A robot arm must be bolted to a rail carriage that was not made for it, and the moving end of a drag chain must be held behind the arm, on 2,000 machines a year used indoors. With the middle of the carriage's 92 x 78 mm top as datum (x along the rail, y to the rear), the carriage has M3 threads at x ±38, y ±20, and the arm's flat base has 4.5 mm holes at x ±59, y ±22 for M4 screws put in from above, and eight screw heads 5.7 mm across and 1.7 mm high under it, at x ±14, y -35, at x ±19, y 35 and at x ±36.5, y ±42. The chain's bracket, 18 mm wide, is screwed down with M3 at x 10 and 18, y 113; a blocked arm tips the joint with 5 N m about the rail's direction, and the chain may be knocked with 10 N.

All the fixings lie in one plane, so a flat plate does the job: 5052 sheet, laser-cut, then countersunk and tapped in a jig.

It is 4 mm thick, so an M4 screw has more than five turns of thread and no nuts are needed underneath. The carriage screws are countersunk, which lets the arm's base lie flat on top. The main field is 130 x 60 mm.

The tipping moment pulls 5,000 / 44 / 2 = 57 N on each arm screw, 21 mm beyond the nearest carriage screw. Across half the plate, less the 6.8 mm countersink, that is about 20 MPa, far below yield.

A tongue 28 mm wide reaches back to y 122 for the chain. A 10 N knock bends its end by about 0.2 mm. A 7.5 mm hole in the tongue clears the screw head at x 19, y 35; the other seven lie at least 1.6 mm outside the plate's edge.

CAD program (FreeCAD, mm):

```python
"""Adapter plate."""

import FreeCAD as App
import Part
from FreeCAD import Vector

M3_FREE = 3.4
M3_SINK = 6.8
M4_BORE = 7.5
ADAPTER_T, ADAPTER_SIZE, ADAPTER_SCREW, ARM_BOLT = 4, (130, 60), (38, 20), (59, 22)
CHAIN_Y = 113
CHAIN_W = 18
CHAIN_END_X = 24
REAR_POST = (19, 35)


def four(x, y):
    return [(i * x, j * y) for i in (-1, 1) for j in (-1, 1)]


CHAIN_HOLES = [(CHAIN_END_X + dx, CHAIN_Y) for dx in (-14, -6)]


def outline(*corners):
    """A polygon."""
    points = [Vector(px, py, 0) for px, py in corners]
    return Part.Face(Part.makePolygon(points + points[:1]))


def upright_edges(shape, *places):
    """The vertical edges at the given x positions."""
    return [
        e for e in shape.Edges
        if e.BoundBox.ZLength > ADAPTER_T / 2
        and any(abs(e.CenterOfMass.x - px) < 0.01 for px in places)
    ]


def holes(d, places):
    return [Part.makeCylinder(d / 2, ADAPTER_T, Vector(px, py, 0)) for px, py in places]


(x, y), (x0, x1), end = [v / 2 for v in ADAPTER_SIZE], (CHAIN_END_X - 20, CHAIN_END_X + 8), CHAIN_Y + CHAIN_W / 2
plate = outline((-x, -y), (x, -y), (x, y), (x1, y), (x1, end), (x0, end), (x0, y), (-x, y))
plate = plate.extrude(Vector(0, 0, ADAPTER_T))
plate = plate.makeFillet(5, upright_edges(plate, -x, x))
plate = plate.makeFillet(3, upright_edges(plate, x0, x1))

plate = plate.cut(
    holes(4, four(*ARM_BOLT))
    + holes(3, CHAIN_HOLES)
    + holes(M4_BORE, [REAR_POST])  # clears a screw head under the arm
    + holes(M3_FREE, four(*ADAPTER_SCREW))
)

# 90 degree countersinks
sink_depth = (M3_SINK - M3_FREE) / 2
plate = plate.cut([
    Part.makeCone(M3_FREE / 2, M3_SINK / 2, sink_depth, Vector(px, py, ADAPTER_T - sink_depth))
    for px, py in four(*ADAPTER_SCREW)
])

result = plate
Part.show(result)
```
